A robot turns ±180° on its base. A dog on a pin swings aside for the turning lug, then stops it. This block carries the dog on the fixed drum. 400 a year; coolant splashes.

Sizes from the pin's axis (x sideways, y up):
- The drum's flat pad has M8 threads at (±52, 20) and (±37, −4), and hardened 14 mm dowels at (±36, 14), standing out 16 mm.
- The dog is 20 mm thick, with a 26 mm hub and an 18 mm shank. A spring washer, 28 mm across and 2.4 mm thick when fitted, lies on it under a 6 mm cover plate.
- The pin is 14 × 50 mm and ends flush with pad and plate.
- At 26° the dog meets soft pads, 16 mm across and 20 mm long, centred at (±35.6, 32).
- In a runaway the lug pushes the dog with 40 kN at y = 59. The shank must bend without cracking.
- The lug passes at y = 51; a box lies below y = −22.

The shank has to bend round something, so each side of the pocket ends in an anvil: a corner at (±12, 23.5), rounded to 30 mm so that the bend spreads along the steel. The shank first touches this round 16 mm from the pin, so 40 kN × 59/16 can put up to about 150 kN on it. That calls for C45, milled from a sawn block.

The block is 44 mm deep, which with the plate makes up the pin's 50 mm. The pocket takes 22.5 mm: dog, washer and 0.1 mm of play. The 21.5 mm behind it hold the pin in a reamed press fit. A 32 mm well clears hub and washer.

From the anvils the shoulders rise outward at 6°, with round seats for the soft pads. The pocket is open at the top and sides, so the dog's head can lie over.

Two reamed holes, 17 mm deep, take the dowels, which carry the blow. The four screws only clamp.

The part in CadQuery (millimetres):

```python
"""Stop block."""

import math
import cadquery as cq

GRIP = 0.02  # comes off a reamed hole that grips its pin, and is added to one that slides over a dowel
POINT = 140  # drill point
CLEARANCE = 9  # of an M8 screw

STOP_WIDTH = 120
STOP_Z = (180, 239)
DOG_Z = 199
DOG_PIN = 14
STOP_DEPTH = 44
STOP_POCKET = 22.5
STOP_ANVIL, STOP_ANVIL_R, STOP_SLOPE, STOP_WELL = (12, 23.5), 30, 6, 32  # the corner that is rounded, from the pin; its shoulder rises by so many degrees; room round the hub
STOP_CUSHION_D, STOP_CUSHIONS = 16, [(-35.6, 32), (35.6, 32)]
STOP_DOWEL, STOP_DOWELS = (14, 32), [(-36, 14), (36, 14)]  # they take the blow into the base
STOP_SCREWS = [(x, 219 - DOG_Z) for x in (-52, 52)] + [(x, 195 - DOG_Z) for x in (-37, 37)]


def dog_pocket():
    """The room in which the dog swings: a well round its hub, and on each side an anvil that spreads the bend along its shank."""
    slope = math.radians(STOP_SLOPE)
    x, y = STOP_ANVIL
    end_x = x + STOP_WIDTH / 2 * math.cos(slope)
    end_y = y + STOP_WIDTH / 2 * math.sin(slope)
    right = [(x, -5), STOP_ANVIL, (end_x, end_y), (end_x, end_y + 17)]
    floor = cq.Workplane("XY", origin=(0, 0, STOP_DEPTH - STOP_POCKET))
    anvils = (
        floor.polyline(right + [(-u, v) for u, v in right[::-1]])
        .close()
        .extrude(STOP_POCKET)
        .edges("|Z")
        .filter(lambda e: abs(e.Center().y - y) < 0.01)
        .fillet(STOP_ANVIL_R)
    )
    well = floor.circle(STOP_WELL / 2).extrude(STOP_POCKET)
    return anvils.union(well)


def dowel_hole():
    """A reamed hole, up from the origin, with the end of its drill."""
    reamer_r = (STOP_DOWEL[0] + GRIP) / 2
    drill_r = (STOP_DOWEL[0] - 0.25) / 2
    depth = STOP_DOWEL[1] / 2 + 1
    drill_depth = depth + 1
    tip = drill_r / math.tan(math.radians(POINT / 2))
    return (
        cq.Workplane("XZ")
        .polyline([
            (0, 0),
            (reamer_r, 0),
            (reamer_r, depth),
            (drill_r, depth),
            (drill_r, drill_depth),
            (0, drill_depth + tip),
        ])
        .close()
        .revolve(360, (0, 0), (0, 1))
    )


block = (
    cq.Workplane("XY", origin=(0, sum(STOP_Z) / 2 - DOG_Z, 0))
    .rect(STOP_WIDTH, STOP_Z[1] - STOP_Z[0])
    .extrude(STOP_DEPTH)
    .edges("|Z")
    .fillet(2)
    .cut(dog_pocket())
)

screws = cq.Workplane("XY").pushPoints(STOP_SCREWS).circle(CLEARANCE / 2).extrude(STOP_DEPTH)
pin = cq.Workplane("XY").circle((DOG_PIN - GRIP) / 2).extrude(STOP_DEPTH)
seats = (
    cq.Workplane("XY", origin=(0, 0, STOP_DEPTH - STOP_POCKET))
    .pushPoints(STOP_CUSHIONS)
    .circle(STOP_CUSHION_D / 2)
    .extrude(STOP_POCKET)
)
block = block.cut(screws).cut(pin).cut(seats)

for x, y in STOP_DOWELS:
    block = block.cut(dowel_hole().translate((x, y, 0)))

result = block
```
